A linear module has a 40 mm wide slot along its top, through which the carriage moves. This part keeps chips out of the slot while the carriage passes.

1. It lies on two magnet strips, each 2.5 mm wide, one along each edge of the slot.
2. The carriage lifts it by 8 mm on ramps of 40 mm radius and 20 degrees slope, and lays it down again behind. The way through the carriage is 260 mm long, 47 mm wide and 3 mm high; a 6 mm wide glide bar along the middle of its roof leaves 2 mm there.
3. A clamp holds each end. The clamps' middles are 826 mm apart, and each has four M3 screws, 14 mm apart along and 46 mm across.
4. It must be drawn taut at assembly, at whatever length results.
5. The lifted place travels with every stroke, at up to 2.5 m/s, among chips and coolant.
6. Quantity: 3,000 a year.

It has to be magnetic, rustproof and springy enough to lie flat again after each pass. Hard-rolled 301 strip is all three. At 0.15 mm thick, bending to a 40 mm radius costs 190,000 x 0.15 / 80 = 356 MPa, well below the yield of spring-hard strip. Every pass bends it both ways, so fatigue sets the limit: at about 0.35 of a tensile strength of 1,300 MPa, hard 301 stands some 455 MPa of reversed bending, and the strip stays below that too.

The width is 45 mm, which covers both magnets fully and leaves 1 mm a side in the carriage. It is cut flat from polished strip, with stoned edges, and is given no set; it bends only where the carriage lifts it.

The M3 screws leave 43 mm between them, so the last 24 mm of each end are narrowed to 42.5 mm. The end slides between the screws while the strip is drawn taut, and the clamp then holds it by friction. No hole has to match a length.

The part in build123d (millimetres):

```python
"""Cover strip. Flat spring strip, drawn as it is sprung through the carriage: the lifted length travels along it.

x = 0 in the middle of the slot's length, z = 0 on the underside of the module's frame; the magnets' tops lie at z = 81."""

import math
from build123d import *

CROWN_Z = 81
STRIP_W, STRIP_T = 45, 0.15
LIFT, LIFT_ANGLE, LIFT_R, LIFT_START = 8, 20, 40, 3  # the strip's way through the carriage
CLAMP_X = (-410, 416)
STRIP_PAST, STRIP_END_W = 12, 42.5  # each end, this far either way of its clamp's middle, slides between the screws until it is clamped
CARRIAGE_X = 32
CARRIAGE_L = 260
TOP_Z = 100
SIDES = (-1, 1)


def outline(corners):
    """A face through corners (u, v) or (u, v, radius)."""
    with BuildSketch() as face:
        with BuildLine():
            Polyline(*[c[:2] for c in corners], close=True)
        make_face()
        for radius in sorted({c[2] for c in corners if len(c) > 2}):
            spots = [c[:2] for c in corners if c[2:] == (radius,)]
            fillet([v for v in face.vertices() if any(math.dist((v.X, v.Y), s) < 1e-6 for s in spots)], radius)
    return face.sketch


def strip_way():
    """The strip's underside from the carriage's end face outward: length of the straight slope between its two curves, and how far out it lands."""
    a = math.radians(LIFT_ANGLE)
    outer = LIFT_R + STRIP_T
    slant = (LIFT - (LIFT_R + outer) * (1 - math.cos(a))) / math.sin(a)
    landing = LIFT_START + (LIFT_R + outer) * math.sin(a) + slant * math.cos(a)
    return slant, landing


def strip_curves(above):
    """The two arcs of a line that lies so far above the strip's underside, each by three points."""
    turns = [math.radians(LIFT_ANGLE * k / 2) for k in range(3)]
    crest, trough, landing = LIFT_R + above, LIFT_R + STRIP_T - above, strip_way()[1]
    return ([(LIFT_START + crest * math.sin(t), CROWN_Z + LIFT - LIFT_R + crest * math.cos(t)) for t in turns],
            [(landing - trough * math.sin(t), CROWN_Z + LIFT_R + STRIP_T - trough * math.cos(t)) for t in reversed(turns)])


def strip_plan(clamps):
    """The strip from above, with a narrow end under each clamp."""
    (a, b), wide, narrow = clamps, STRIP_W / 2, STRIP_END_W / 2
    edge = [(a - STRIP_PAST, narrow), (a + STRIP_PAST, narrow, 1), (a + STRIP_PAST, wide), (b - STRIP_PAST, wide), (b - STRIP_PAST, narrow, 1), (b + STRIP_PAST, narrow)]
    return outline([(c[0], -c[1], *c[2:]) for c in edge] + edge[::-1])


with BuildPart() as strip:
    with BuildSketch(Plane.XZ):
        with BuildLine():
            for e, clamp in zip(SIDES, CLAMP_X):
                end = clamp + e * STRIP_PAST
                Line((end, CROWN_Z), (end, CROWN_Z + STRIP_T))
                for above in (0, STRIP_T):
                    crest, trough = [[(CARRIAGE_X + e * (CARRIAGE_L / 2 + x), z) for x, z in arc] for arc in strip_curves(above)]
                    Line((CARRIAGE_X, crest[0][1]), crest[0])
                    ThreePointArc(*crest)
                    Line(crest[2], trough[0])
                    ThreePointArc(*trough)
                    Line(trough[2], (end, CROWN_Z + above))
        make_face()
    extrude(amount=STRIP_W / 2, both=True)
    extrude(strip_plan(CLAMP_X), amount=TOP_Z, dir=(0, 0, 1), mode=Mode.INTERSECT)

result = strip.part
```
